Five skids carry a mower's cutter bar over the ground. Each has a 5 mm sole of wear steel, and something must hold the sole at the right distance under the bar.

- The bar's underside runs 30 mm above the ground.
- Two M12 bolts, 104 mm apart, come down through the bar and reach 20 mm below its underside. At the two end skids they also hold the bar to the posts that carry it. Nothing may stick out under the sole.
- The sole's flat part is 146 mm wide along the bar.
- Stones push the sole back with up to 2,000 N.
- Soles wear out and are changed as a unit, from above.

Yearly need: 400.

The gap is 30 − 5 = 25 mm, and the bolts must end inside it because the sole has to stay smooth. So the part is a solid spacer that is also the nut: a 25 mm thick piece of S355 flat bar, sawn to length, tapped M12 and welded on the sole. No other machining is needed.

The bolts reach 20 mm into the thread, well over their diameter, and stop 5 mm above the sole. Worn skids come off by two bolts from above. At the two end skids these bolts also hold the bar to its posts, so the bar must be propped before they are undone.

At 130 mm long it leaves 8 mm of the sole at each end for the weld, and 7 mm of steel outside each thread. It is 30 mm wide. A 2,000 N push at the ground tips it with 2,000 × 30 = 60 Nm, which the two bolts hold over half that width with 2 kN each.

The model, in CadQuery:

```python
"""Skid raiser. It stands on the sole, whose top is z = 0, 5 mm above the ground; x runs along the bar."""

import cadquery as cq

SIDES = (1, -1)  # left, right
BAR_Z = 30
SKID_BOLT_X = 52
SOLE_T = 5

result = (
    cq.Workplane("XY")
    .rect(130, 30)
    .extrude(BAR_Z - SOLE_T)
    .pushPoints([(s * SKID_BOLT_X, 0) for s in SIDES])
    .circle(12 / 2)
    .cutThruAll()
)
```
